An oil-filled battery trough needs its ends closed. The trough is 4 mm aluminium sheet bent to a U, 344 mm wide outside and 259 mm high, with 9 mm outside corner radii at the bottom.

From the middle of the bottom edge, each end takes two fittings 240 mm up and 130 mm to each side: a cable connector and an oil fitting. Both have M16 × 1.5 stems 16 mm long and seal on the outer face.

A lifting eye of 15 mm plate will be joined upright to the outside, on a foot 90 mm high centred 150 mm up, with its hole 38 mm out. The full pack weighs about 460 kg and hangs by both ends. Oil pressure stays under 0.2 bar. The pack works in sea water. Eight a year.

The fittings decide the thickness. Plate of 15 mm gives M16 × 1.5 ten turns of thread straight in the wall, so no bosses have to be welded on. Oil pressure alone would need far less.

The eye carries half the pack, 2.3 kN, at 38 mm: 86 N m. The eye stands upright, so it bends the plate over its own 15 mm and about one thickness to each side, 45 mm in all. About half the moment goes up the plate and half down: 43,000 / (45 × 15² / 6) = 25 MPa.

The plate is laser-cut from 5052-H32, which welds well to the sheet trough and needs no heat treatment. Its outline follows the trough's outside, 344 × 259 mm with 9 mm bottom corners, so one weld runs round the joint without a step. The two ports are drilled and tapped in a jig. They lie 19 mm below the top edge, which leaves 11 mm of metal above the thread.

CAD program (build123d, mm):

```python
"""Tub end."""

from functools import cache
from build123d import *

Z = Vector(0, 0, 1)
SIDES = (-1, 1)  # left and right of the middle
PITCH = {3: 0.5, 4: 0.7, 5: 0.8, 6: 1, 8: 1.25, 10: 1.5, 12: 1.75, 16: 2, 20: 2.5}
POINT = 0.3  # length of a drill's point, in diameters
PORT_D, PORT_PITCH, PORT_STEM = 16, 1.5, 16  # M16 x 1.5 port of a wet connector


def bore(at, along, d, depth, **more):
    """A drilled hole; its full diameter reaches to depth."""
    return dict(at=tuple(at), along=tuple(along), d=d, depth=depth, **more)


def tapped(at, along, d, depth, through=None, pitch=None):
    """A thread that reaches to depth, in a hole that goes three pitches further, or through."""
    pitch = pitch or PITCH[d]
    return bore(at, along, round(d - pitch, 1), through or depth + 3 * pitch, tap=d, tap_depth=depth, pitch=pitch)


def port(at, along, through):
    return tapped(at, along, PORT_D, min(through, PORT_STEM + 4), through, PORT_PITCH)


def section(profile, plane=Plane.XZ):
    """The sketch through points (u, v) or (u, v, c): c chamfers that corner, and a negative c rounds it."""
    with BuildSketch(plane, mode=Mode.PRIVATE) as sketch:
        Polygon(*[p[:2] for p in profile], align=None)
        for u, v, c in (p for p in profile if len(p) > 2):
            corner = sketch.vertices().sort_by_distance((u, v, 0))[0]
            chamfer(corner, c) if c > 0 else fillet(corner, -c)
    return sketch.sketch


@cache
def drill_shape(d, depth, tap, tap_depth, countersink):
    mouth = [(tap / 2, 0), (tap / 2, tap_depth)] + [(d / 2, tap_depth)] * (tap_depth < depth) if tap else [(countersink / 2, 0), (d / 2, (countersink - d) / 2)] if countersink else [(d / 2, 0)]
    with BuildPart(mode=Mode.PRIVATE) as tool:
        revolve(section([(0, 0), *mouth, (d / 2, depth), (0, depth + POINT * d * (d <= 25))]), Axis.Z)
    return tool.part.solid()


def drill(holes):
    """Cuts the holes from the piece that is being built."""
    if holes:
        add([drill_shape(h.get("ream", h["d"]), h["depth"], h.get("tap", 0), h.get("tap_depth", 0), h.get("countersink", 0)).moved(Plane(h["at"], z_dir=h["along"]).location) for h in holes], mode=Mode.SUBTRACT)


def plate(outline, thickness, rounds=(), windows=(), holes=()):
    """A flat piece on z = 0: its outline, less round holes (x, y, d), windows and drilled holes."""
    with BuildPart() as piece:
        with BuildSketch():
            add(section(outline, Plane.XY))
            for x, y, d in rounds:
                with Locations((x, y)):
                    Circle(d / 2, mode=Mode.SUBTRACT)
            for window in windows:
                add(section(window, Plane.XY), mode=Mode.SUBTRACT)
        extrude(amount=thickness)
        drill(holes)
    return piece.part


CELL = (330, 171, 220)
POST_X = 130
CELL_PLAY = 3
TUB_T = 4
TUB_R = 5
TUB_HALF = CELL[0] / 2 + CELL_PLAY
TUB_H = 259
TUB_END_T = 15
PACK_PORT = (POST_X, 240)
TUB_END_HOLES = [port((side * PACK_PORT[0], PACK_PORT[1], TUB_END_T), -Z, TUB_END_T) for side in SIDES]

half = TUB_HALF + TUB_T

result = plate([(-half, 0, -TUB_R - TUB_T), (half, 0, -TUB_R - TUB_T), (half, TUB_H), (-half, TUB_H)], TUB_END_T, holes=TUB_END_HOLES)
```
